Please design the removable left end panel of a bench stirrer. It covers a hollow post in which the lift runs. Datum: x from the machine's middle, y from the front, z from the bench.

Its outer face lies at x −585, flush inside the 1.2 mm sheets of front and hood with an even seam. Their outside runs from (y 0, z 18.8) up to (0, 396), leans back 7° to z 599, slopes 42 further back to z 632, and runs level to the rear, where the hood folds down to z 614. The rear cover's inner face is y 249.

Pillars with M4 threads end at x −584, at (y, z) (20, 50), (80, 410) and (75, 560). The rear cover needs M4 threads at x −574.5, z 60, 320 and 580. A probe socket, M12, sits at (214, 560). Moving screw heads reach x −582.4 at y 163.5. Indoor splashes; 100 a year.

Little room is left between the panel and the moving screw heads, so the sheet has to be thin and stay flat. I use 1 mm 304, cut by laser and folded. Its inner face lies at x −584, which leaves 1.6 mm to the heads.

Two returns stiffen it: 12 mm wide along the straight part of the front edge, and 18 mm wide along the rear. The rear return also holds three clinch nuts for the cover, since 1 mm sheet cannot carry a tapped thread.

The outline follows the hood 1.7 mm inside its outer face: the 1.2 mm sheet and a 0.5 mm seam. Its two upper corners at the slope are rounded by 1.2 mm. Pillar holes are 5.5 mm for M4 screws, so the panel can be shifted until the seam is even. The socket's hole is 12.2 mm. The outline's open edges are broken by 0.3 mm, because hands meet them when the panel is off. The free edges and ends of the two returns are broken by 0.3 mm too: hands meet those as well, and the laser leaves them square.

CAD program (CadQuery, mm):

```python
"""Left end wall."""

import math
import cadquery as cq

LENGTH, DEPTH, TOP = 1170, 250, 632
SKIN_T = 1.2
COVER_T = 1
FOOT_H = 20
KNEE, BROW, LEAN, CHAMFER_RUN = 396, 599, 7, 42  # the fascia's lower and upper fold, its lean, the chamfer's depth
LIP = 12
RETURN = 18
REAR_Y = DEPTH - COVER_T  # seat of the rear cover
BROW_Y = (BROW - KNEE) * math.tan(math.radians(LEAN))
FLOOR_Z = FOOT_H + SKIN_T
SEAM = 0.5  # between the front skin, the hood and the end walls
EDGE_BREAK = 0.3  # on the outer sheets' open cut edges, brushed on as they are grained; holes under screws, nuts and fittings stay square
HOOD_LINE = [(REAR_Y, TOP - RETURN), (REAR_Y, TOP), (BROW_Y + CHAMFER_RUN, TOP), (BROW_Y, BROW), (0, KNEE)]
SKIN_LINE = [(0, KNEE - SEAM), (0, FOOT_H - SKIN_T), (LIP, FOOT_H - SKIN_T)]
PILLARS = [(20, 50), (80, 410), (75, 560)]
END_SCREWS = [(LENGTH / 2 - 10.5, z) for z in (60, 320, 580)]
SOCKET_AT, SOCKET_HOLE = (214, 560), 12.2  # y, z of the probe's GX12 socket in the left end
CLINCH = {3: (4.2, 6.3, 1.5), 4: (5.4, 7.9, 2), 5: (6.4, 8.7, 2)}  # hole, body and height of self-clinching nuts
WIDE = {4: 5.5, 5: 6.6}  # these take up the tolerance between folded and welded sheets
Z = cq.Vector(0, 0, 1)


def beside(line, t):
    """The polyline t to the left of line."""
    points = [cq.Vector(*p) for p in line]
    lefts = [Z.cross(b - a).normalized() for a, b in zip(points, points[1:])]
    pairs = zip([lefts[0], *lefts], [*lefts, lefts[-1]])
    return [p + (a + b) * (t / (1 + a.dot(b))) for p, (a, b) in zip(points, pairs)]


def flange(edge, out, length, height, t, size):
    """A square flange, its rims broken by size. edge is the lower end of its outside corner; the sheet runs along y toward out (1 or -1) and folds toward +x."""
    return (
        cq.Workplane("XY", origin=edge)
        .moveTo(0, -4 * t * out)
        .lineTo(0, -2 * t * out)
        .tangentArcPoint((2 * t, 0), relative=False)
        .lineTo(height, 0)
        .lineTo(height, -t * out)
        .lineTo(2 * t, -t * out)
        .tangentArcPoint((t, -2 * t * out), relative=False)
        .lineTo(t, -4 * t * out)
        .close()
        .extrude(length)
        .faces("|Z or >X")
        .edges()
        .filter(lambda e: not math.isclose(e.Length(), t, rel_tol=1e-6))
        .chamfer(size)
    )


side = -1

top, shoulder, brow, knee, toe = beside(HOOD_LINE + SKIN_LINE[1:], SKIN_T + SEAM)[1:6]
front, rear, x = toe.x + 2 * COVER_T, REAR_Y - 2 * COVER_T, side * LENGTH / 2
outline = [
    (rear, top.y),
    (shoulder.x, shoulder.y),
    (brow.x, brow.y),
    (knee.x, knee.y),
    (front, knee.y),
    (front, toe.y),
    (rear, toe.y),
]
bends = [cq.selectors.NearestToPointSelector((x + COVER_T / 2, p.x, p.y)) for p in (shoulder, brow)]
wall = (
    cq.Workplane("YZ", origin=(x, 0, 0))
    .polyline(outline)
    .close()
    .extrude(COVER_T)
    .edges("|X")
    .edges(bends[0] + bends[1])
    .fillet(SKIN_T)
    .faces("<X or >X")
    .edges()
    .chamfer(EDGE_BREAK)
)

low = FLOOR_Z + 2
for y, out, high, width in ((toe.x, -1, KNEE - 3, LIP), (REAR_Y, 1, TOP - RETURN - 1, RETURN)):
    wall = wall.union(flange((x, y, low), out, high - low, width, COVER_T, EDGE_BREAK))

pillar_holes = cq.Workplane("YZ", origin=(x, 0, 0)).pushPoints(PILLARS).circle(WIDE[4] / 2).extrude(3)
socket_hole = cq.Workplane("YZ", origin=(x, 0, 0)).pushPoints([SOCKET_AT]).circle(SOCKET_HOLE / 2).extrude(3)
screw_holes = (
    cq.Workplane("XZ", origin=(0, REAR_Y, 0))
    .pushPoints([(side * x, z) for x, z in END_SCREWS])
    .circle(CLINCH[4][0] / 2)
    .extrude(3)
)

result = wall.cut(pillar_holes).cut(socket_hole).cut(screw_holes)
```
